Please close the back of a turntable's spin housing. Behind the lid are an angle encoder and a slip ring, which service staff need to reach.

The lid sits on a round cover, and the cover's end face is the datum. That face is 162 across outside and 140 inside, with six M3 threads on a 150 circle, one every 60 degrees from 0. Inside, screw heads stand 2 above the datum, all within a radius of 55.

The housing tumbles end over end at up to 300 deg/s, about 140 mm from the tilt axis, and every gram here has to be balanced on the far side. The outside is handled and should have no sharp or projecting parts. IP20, indoors, 60 a year.

Two needs pull apart: depth at the screws and lightness in the middle. So the lid is 5 mm thick at its rim and hollowed 3 mm from beneath, across a 132 diameter. The hollow clears the screw heads by 1 mm and leaves a 2 mm plate. It also saves about 0.11 kg, or 0.15 N m at 140 mm from the tilt axis.

A spigot 2 mm deep and 139.9 across centres the lid in the 140 bore and covers the joint from inside.

The six M3 screws are countersunk in the full 5 mm rim, and the outer edge has a 1 mm chamfer, so nothing projects.

Turning from a slice of 6061-T6 bar makes rim, hollow and spigot without tooling. Flat sheet would need a separate spacer to clear the heads.

The model, in OpenSCAD:

```openscad
/* Spin lid. */

$fn = 96;

CLEARANCE = 3.4;
SUNK_HEAD = 2.24;
PLAY = 0.1;
LEAD_IN = 0.5;

DRUM_D = 162;
DRUM_LID = 139;
DRUM_TOP = 144;
DRUM_MOUTH = 140;
DRUM_LID_SCREWS_D = 150;
DRUM_LID_SCREWS = 6;
SCREW = 3;

eps = 0.01;

function corner(p) = [p[0] / 2, p[1]];
function toward(a, b, run) = a + (b - a) * run / norm(b - a);

// (diameter, z) corners of a turned section; a third figure chamfers that corner.
function outline(points) = [
    for (k = [0 : len(points) - 1])
        let (
            n = len(points),
            p = points[k],
            here = corner(p),
            before = corner(points[(k + n - 1) % n]),
            after = corner(points[(k + 1) % n])
        )
        each len(p) == 2 ? [here] : [toward(here, before, p[2]), toward(here, after, p[2])]
];

module turned(points) {
    rotate_extrude($fn = 360)
        polygon(outline(points));
}

// Countersunk through hole, with its mouth at z = 0.
module countersunk(size, bore, depth) {
    head = SUNK_HEAD * size;
    sink = (head - bore) / 2;
    translate([0, 0, -depth - eps])
        cylinder(d = bore, h = depth + 2 * eps);
    translate([0, 0, -sink])
        cylinder(d1 = bore, d2 = head + 2 * eps, h = sink + eps);
}

SPIN_LID_T = DRUM_TOP - DRUM_LID;
SPIN_LID = [
    [0, 3],
    [DRUM_MOUTH - 8, 3],
    [DRUM_MOUTH - 8, -2, 0.3],
    [DRUM_MOUTH - PLAY, -2, LEAD_IN],
    [DRUM_MOUTH - PLAY, 0],
    [DRUM_D, 0, 0.3],
    [DRUM_D, SPIN_LID_T, 1],
    [0, SPIN_LID_T]
];

difference() {
    turned(SPIN_LID);
    for (k = [0 : DRUM_LID_SCREWS - 1])
        rotate([0, 0, 360 * k / DRUM_LID_SCREWS])
            translate([DRUM_LID_SCREWS_D / 2, 0, SPIN_LID_T])
                countersunk(SCREW, CLEARANCE, SPIN_LID_T);
}
```
